A 560 g toy car is held in its retail box by four screws from below. Each goes into a small foot under the car, and this is that foot.

- Above it is a round post, 8 mm across at its end, which stands 9.1 mm over the floor.
- The post has a blind socket of 5.3 mm diameter that ends 14.1 mm over the floor. A 1.3 mm web closes it, with a 2.5 mm hole.
- A 2.3 × 6 mm tapping screw comes down through that web and holds the foot.
- The box's 3.5 mm tapping screw comes up on the same axis.
- The car needs 6 mm of ground clearance, and the foot is the first thing to scrape on an obstacle.
- Four per car, 400,000 a year.

Two screws meet in this piece from opposite ends, so its bore has two diameters. It is moulded in ABS, with the parting at the back of the disc.

The stem is 5.1 mm across and 9.2 mm long, and slips into the socket. Its 1.9 mm pilot gives the screw from above 4.7 mm of thread. The hole from below is 2.8 mm across, 0.8 of the box screw's diameter, which suits a screw that cuts its own thread.

The disc is 16.4 mm across, which spreads the pull of the box, and only 1.6 mm thick, which leaves 7.3 mm under the car. The disc alone is too short a grip. With a 5.2 mm stem, which fills a socket that ends at 14.1 mm, the box screw meets the other screw's tip after 2.1 mm. Its point alone is about 3.2 mm long, so at the mouth of the 2.8 mm hole it is then only 3.5 × 2.1 / 3.2 = 2.3 mm across, and holds nothing. So the stem is 4 mm longer than that, and the 2.8 mm hole runs 6.1 mm up from the disc's underside. The housings' designer is asked to raise the web in each post by 4 mm, so that the socket ends 18.1 mm over the floor; without that the foot doesn't seat. The screw from above keeps its 4.7 mm of thread, and its head stays 1.1 mm below the motor. The box screw has 6.1 mm of room, and the box's designer is asked for one that reaches 5.8 mm into the foot, just short of the other's tip. That is its point and 2.6 mm of full thread, or two turns. It is still short, and must be tried in transit. Above the disc the box screw bites into the stem, whose wall is only 1.15 mm there, while a boss for a 3.5 mm screw should be about 7 mm across. The 8 mm post backs the stem, but only after 0.1 mm of play all round, so it must also be tried whether the stem splits as the screw is driven. The disc's rim also has a 3 mm notch.

CAD program (CadQuery, mm):

```python
"""Packing pad. z points up from the disc's underside, which is 7.3 mm over the floor."""

import math
import cadquery as cq

PIN_DRAFT = 0.55
PILOT = 1.9
CEMENT = 0.1
PAD_D = 16.4
PAD_T = 1.6
PAD_HOLE = 2.8
PAD_NOTCH = (6.8, 3)
PAD_STEM = (5.2, 9.2)  # needs the post's web 4 mm higher
PAD_HOLE_TOP = 6.1  # where the tip of the screw from above stands

r, stem = PAD_D / 2, (PAD_STEM[0] - CEMENT) / 2
top, tip = PAD_T + PAD_STEM[1], stem - PAD_STEM[1] * math.tan(math.radians(PIN_DRAFT))

pad = (
    cq.Workplane("XZ")
    .moveTo(PAD_HOLE / 2, 0)
    .lineTo(r - 0.5, 0)
    .tangentArcPoint((r, 0.5), relative=False)
    .lineTo(r, PAD_T)
    .lineTo(stem, PAD_T)
    .lineTo(tip, top - 0.4)
    .lineTo(tip - 0.3, top)
    .lineTo(PILOT / 2, top)
    .lineTo(PILOT / 2 - 0.05, PAD_HOLE_TOP)
    .lineTo(PAD_HOLE / 2 - 0.05, PAD_HOLE_TOP)
    .close()
    .revolve(360, (0, 0, 0), (0, 1, 0))
)

notch = (
    cq.Workplane("XY")
    .center((PAD_NOTCH[0] + r + 1) / 2, 0)
    .slot2D(r + 1 - PAD_NOTCH[0] + PAD_NOTCH[1], PAD_NOTCH[1])
    .extrude(PAD_T)
)

result = pad.cut(notch)
```
